- Two of these stand as uprights in a toy's frame and carry the pivots of its swinging links. Three more run along the base and tie it to the walls.
- Datum: the corner joint, where a pin fixes the part to the frame.
- The link's pivot is 32 mm straight above it. The end of another link's axle sits 8 mm above it, and one of the two uprights takes a pin at 16 mm. A second fixing pin is 16 mm to the side, level with the corner.
- The base places use other points of the same 8 mm grid along both lines.
- All pins are 4.7 mm across and parallel, with collars of 5.7 mm that stand 0.7 mm into either face. A pin that ends in the part holds by a 5.5 mm barb, which needs room in the last 0.8 mm before the far face.
- The part has a lane 8.2 mm thick between moving links and other beams.
- Load at the link's pivot, when a hand presses on the mechanism: 13 N sideways in one position, 25 N downward in another.
- Yearly need: 100,000.

The three joints form an L, so the part does too: five holes up, three across, the corner shared. A straight upright without the pin at 16 mm would have only the axle's end, 8 mm from the corner pin, to stop it turning.

The downward load presses the upright along its length, which makes 1.4 MPa beside a hole. The link runs beside the upright, 8 mm from middle to middle, so this load also bends it out of its plane, with 25 x 8 = 200 N mm. That way the section beside a hole has only about 19 mm³, which adds 10.5 MPa: about 12 MPa in all. The sideways one makes 13 x 32 = 416 N mm about the corner. Over the 16 mm leg that is 26 N at the second pin. In this direction the section beside a hole has about 47 mm³, so the upright sees about 9 MPa. Both loads are well within ABS.

Both legs are 7.4 mm wide and 7.8 mm thick, which leaves 0.4 mm of the lane free. Every hole is 4.9 mm with a recess of 6 x 0.8 mm on both faces, so the same piece serves both uprights and the base.

It is injection moulded flat. Pockets from both faces leave a 1.8 mm web between the holes, and everything draws one way, so the mould needs no slides.

The model, in CadQuery:

```python
"""L beam 3x5, lying flat: the origin is the middle of the corner hole, the upright's five holes run along x and the other leg's three along y."""

import math
import cadquery as cq

PITCH = 8
GAP = 0.1                                # each piece stays so far inside its grid cell
THICK = PITCH - 2 * GAP                  # along a hole
WIDE = 7.4                               # across a beam or hub
DRAFT = 0.6
HOLE = 4.9
CBORE, CBORE_DEEP = 6, 0.8               # takes a pin's collar or barb
POCKET_WIDE, POCKET_DEEP = 5, 3          # coring between holes
POCKET_CORNER = 0.4
RING = 7.2                               # what the coring leaves round a hole
SLOPE = math.tan(math.radians(DRAFT))


def pin_hole(long=THICK, bore=HOLE):
    """A round hole along z, drafted from its middle and counterbored at both ends."""
    floor, mouth = long / 2 - CBORE_DEEP, long / 2 + GAP
    top = [(bore / 2 + floor * SLOPE, floor), (CBORE / 2 - CBORE_DEEP * 2 * SLOPE, floor), (CBORE / 2, mouth), (0, mouth)]
    bottom = [(r, -z) for r, z in reversed(top)]
    return (
        cq.Workplane("XZ")
        .polyline([(bore / 2, 0), *top, *bottom])
        .close()
        .revolve(360, (0, 0, 0), (0, 1, 0))
    )


def coring():
    """The pocket that is left between the rings round two neighbouring holes, centred between them."""
    y = POCKET_WIDE / 2
    x = PITCH / 2 - math.sqrt((RING / 2) ** 2 - y ** 2)
    waist = (PITCH - RING) / 2
    return (
        cq.Sketch()
        .segment((-x, -y), (x, -y))
        .arc((x, -y), (waist, 0), (x, y))
        .segment((x, y), (-x, y))
        .arc((-x, y), (-waist, 0), (-x, -y))
        .assemble()
        .vertices()
        .fillet(POCKET_CORNER)
    )


long_leg, short_leg = 5, 3
holes = [(k * PITCH, 0) for k in range(long_leg)] + [(0, k * PITCH) for k in range(1, short_leg)]

end_x, end_y = (long_leg - 1) * PITCH, (short_leg - 1) * PITCH
r = WIDE / 2
half = (
    cq.Workplane("XY")
    .moveTo(0, -r)
    .lineTo(end_x, -r)
    .threePointArc((end_x + r, 0), (end_x, r))
    .lineTo(r, r)
    .lineTo(r, end_y)
    .threePointArc((0, end_y + r), (-r, end_y))
    .lineTo(-r, 0)
    .threePointArc((-r * math.sqrt(0.5), -r * math.sqrt(0.5)), (0, -r))
    .close()
    .extrude(THICK / 2, taper=DRAFT)
)

places = [cq.Location(((k + 0.5) * PITCH, 0, 0)) for k in range(long_leg - 1)]
places += [cq.Location((0, (k + 0.5) * PITCH, 0), (0, 0, 1), 90) for k in range(short_leg - 1)]
pocket = coring()
pockets = (
    cq.Workplane("XY")
    .workplane(offset=THICK / 2)
    .placeSketch(*[pocket.moved(place) for place in places])
    .extrude(-POCKET_DEEP, taper=DRAFT)
)

beam = half.cut(pockets).mirror("XY", union=True)
hole = pin_hole()
for x, y in holes:
    beam = beam.cut(hole.translate((x, y, 0)))

result = beam
```
